- One of two equal side plates of a seat carriage that rolls on an upright.
- x is measured from the upright's middle (minus toward the user), z along it. The seat plate's underside is at z = 470.
- M12 bolts at (−57.1, 422) for the front wheels and (−99, 391) for the lock; at (57.1, 450) and (57.1, 384) for rear rollers, which need ±1 mm of adjustment in x.
- A 5 × 30 mm cross plate passes through at (−144, 404).
- The seat plate, 200 wide and 5 thick, is welded on top from x = −327 to −97.
- A stop block, x = −15 to 5, meets this part at z = 378.
- A scale behind it is read at (0, 411).
- A 150 kg user may sit on the nose, at x = −486: 1.42 kN along z.
- 600 a year.

Everything here lies in one plane, so the side is a single laser-cut plate, 5 mm S235. With no bends, the same piece serves left and right.

Its outline follows the load. Behind, it is tall enough to hold both roller bolts. Toward the nose it narrows to about 25 mm under the seat plate, which acts as its upper flange. At x = −281, where the arm begins to deepen, 1.42 kN × 205 mm over the joint section's 2,390 mm³ gives about 120 MPa, against a yield of 235.

The two rear holes are slots with 1 mm of travel each way, so that the rollers can be set against their track. The other bolt holes are 12.3 mm. The cross plate's slot is 0.4 mm oversize for welding.

A notch in the lower edge has a straight top at z = 378 that meets the stop block squarely. A 25 mm round window shows the scale.

The model, in CadQuery:

```python
"""Carriage side, laid flat: x is as in the brief, y is the brief's z along the upright, and z is the thickness."""

import cadquery as cq

TUBE_W = 50
PLATE = 5
WELD_FIT = 0.4
M12_RUN = 12.3
HALF_W = TUBE_W / 2
TRACK_T = 8
TRACK_OUT = HALF_W + TRACK_T
ROLLER_D = 48
ROLLER_X = TRACK_OUT + ROLLER_D / 2 + 0.1
WHEEL_AT, ROLLERS, PAWL_AT, NUMBER_AT = (-ROLLER_X, 422), [(ROLLER_X, 450), (ROLLER_X, 384)], (-99, 391), (0, 411)
ROLLER_SET = 1  # each way in its slots, so that a rear roller is set against its track before its bolt is tightened
SEAT_Z = 470
CROSS_AT, CROSS_H, NOTCH_Z = (-144, 404), 30, 378


def rounded(*corners, t=PLATE):
    """A flat piece on z = 0 from corners (x, y) or (x, y, radius)."""
    body = cq.Workplane("XY").polyline([corner[:2] for corner in corners]).close().extrude(t)
    for x, y, *radius in corners:
        if radius:
            body = body.edges(cq.selectors.NearestToPointSelector((x, y, t / 2))).fillet(radius[0])
    return body


result = (
    rounded((-331, SEAT_Z), (-331, 446, 13), (-240, 445, 110), (-173, 387, 70), (-35, 349, 5), (-24, NOTCH_Z, 12), (16, NOTCH_Z, 12),
            (22, 344, 8), (96, 338, 38), (92, 498, 38), (-82, 460, 5), (-92, SEAT_Z))
    .pushPoints([CROSS_AT]).rect(PLATE + WELD_FIT, CROSS_H + WELD_FIT).cutBlind(PLATE)
    .pushPoints(ROLLERS).slot2D(2 * ROLLER_SET + M12_RUN, M12_RUN).cutBlind(PLATE)
    .pushPoints([WHEEL_AT, PAWL_AT]).circle(M12_RUN / 2).cutBlind(PLATE)
    .pushPoints([NUMBER_AT]).circle(25 / 2).cutBlind(PLATE)
)
```
